A toggle latch on each long side of a tool chest needs a hand lever, 200,000 a year, for unheated vans and wet sites. It turns on a 4 mm pin held in a mount 42 mm wide; from that pin's axis, a wire bail of 3.5 mm pulls upward with up to 355 N on an axis 36.5 mm lower, its legs 35.5 mm either side of the middle and its ends turned in to 9 mm. When shut, the bail's line passes 3.6 mm inside the pin and the lever must come to rest on the chest's face, 12 mm behind the pin, clearing an 18 mm wide sprung pawl under the pin's middle. Guard ribs start 43 mm either side, the lever may stand out 16 mm from the pin's axis, and one hand must work it with less than 50 N.

Each bail end bears on one wall: 355 / 2 / (3.5 x 2.8) = 18 MPa, for years. PP would creep at that stress, so I choose PA6 with 30% glass, moulded as a 2.8 mm shell cored from the back, with a slide at each side for the holes.

The top is a fork 43 mm wide inside, which straddles the mount. Below it the body narrows to 42 mm, so that the bail's turned-in ends reach its walls, and then widens to a 52 mm foot. The foot ends 72 mm below the pin. Its back stands some 15 mm off the chest, room for a fingertip, and two ribs on its front give grip. Pulling there, about 66 mm from the pin, opens the latch with 355 x 3.6 / 66 = 19 N at most.

The side walls' back edges form the heel that rests on the chest, and the middle is cut away for the pawl.

CAD program (CadQuery, mm):

```python
"""Latch lever."""

import math
import cadquery as cq

DRAFT = 0.6
FAR = 500  # anywhere beyond a piece
PIN_PLAY = 0.1  # all round a steel pin in a moulded seat
RIM_Y = 160
LATCH_Y = 172
LATCH_PIN_D = 4
MOUNT_X = 21
PAWL_W = 18
LEVER_X, WAIST_X, TIP_X, LEVER_L, LEVER_WALL = 31, 21, 26, 72, 2.8
WIRE_D = 3.5
BAIL_PIVOT = (0, -36.5)


def span(middle, width):
    return middle - width / 2, middle + width / 2


def about_u(half):
    """The whole of an outline that is symmetric in its first coordinate."""
    return half + [(-u, v) for u, v in reversed(half)]


def inset(points, distance):
    """A clockwise outline with every side moved inward, its corners kept sharp."""
    normals = []
    for (u0, v0), (u1, v1) in zip(points, points[1:] + points[:1]):
        length = math.hypot(u1 - u0, v1 - v0)
        normals.append(((v1 - v0) / length, (u0 - u1) / length))
    moved = []
    for (u, v), (au, av), (bu, bv) in zip(points, normals[-1:] + normals[:-1], normals):
        k = distance / (1 + au * bu + av * bv)
        moved.append((u + k * (au + bu), v + k * (av + bv)))
    return moved


def lever_body(t):
    """The lever's outer form, or with t = LEVER_WALL the room behind its face."""
    fork = MOUNT_X + 0.5
    face = about_u([(fork, -11), (fork, 5), (LEVER_X, 5), (LEVER_X, -17), (WAIST_X, -29), (WAIST_X, -52), (TIP_X, -58), (TIP_X, -LEVER_L)])
    profile = [(-20, 11), (0.5, 11), (9.5, -16), (6.5, -56), (10, -60), (10, -FAR), (-20, -FAR)]
    start, end = RIM_Y - LATCH_Y - 2, 12
    narrowing = (end - start) * math.tan(math.radians(DRAFT))
    side = cq.Workplane("YZ").polyline(inset(profile, t)).close().extrude(FAR, both=True)
    return (
        cq.Workplane("XZ", origin=(0, start, 0))
        .polyline(inset(face, t)).close()
        .workplane(offset=start - end)
        .polyline(inset(face, t + narrowing)).close()
        .loft(ruled=True)
        .intersect(side)
    )


heel = RIM_Y - LATCH_Y - 0.3  # lies on the chest's face when shut

pin_hole = cq.Workplane("YZ").circle(LATCH_PIN_D / 2 + PIN_PLAY).extrude(LEVER_X + 1, both=True)
bail_hole = cq.Workplane("YZ").center(*BAIL_PIVOT).circle(WIRE_D / 2 + 0.15).extrude(WAIST_X + 1, both=True)

side_outline = (
    cq.Workplane("YZ")
    .polyline([(-4.5, 10), (-4.5, -10), (heel, -30), (heel, -46), (3, -LEVER_L - 1), (20, -LEVER_L - 1), (20, 10)])
    .close()
    .extrude(FAR, both=True)
)

# grip ribs
ribs = (
    cq.Workplane("ZX", origin=(0, 10, 0))
    .pushPoints([(z, 0) for z in span(6 - LEVER_L, 4.5)])
    .rect(1.8, 2 * WAIST_X)
    .extrude(0.7, taper=30)
)

# clears the pawl
pawl_gap = (
    cq.Workplane("ZX", origin=(0, heel, 0))
    .center(-10, 0)
    .rect(20, PAWL_W + 3)
    .extrude(-2 - heel, taper=DRAFT)
)

lever = (
    lever_body(0)
    .cut(lever_body(LEVER_WALL))
    .cut(pin_hole)
    .cut(bail_hole)
    .intersect(side_outline)
    .union(ribs)
    .cut(pawl_gap)
)

result = lever
```
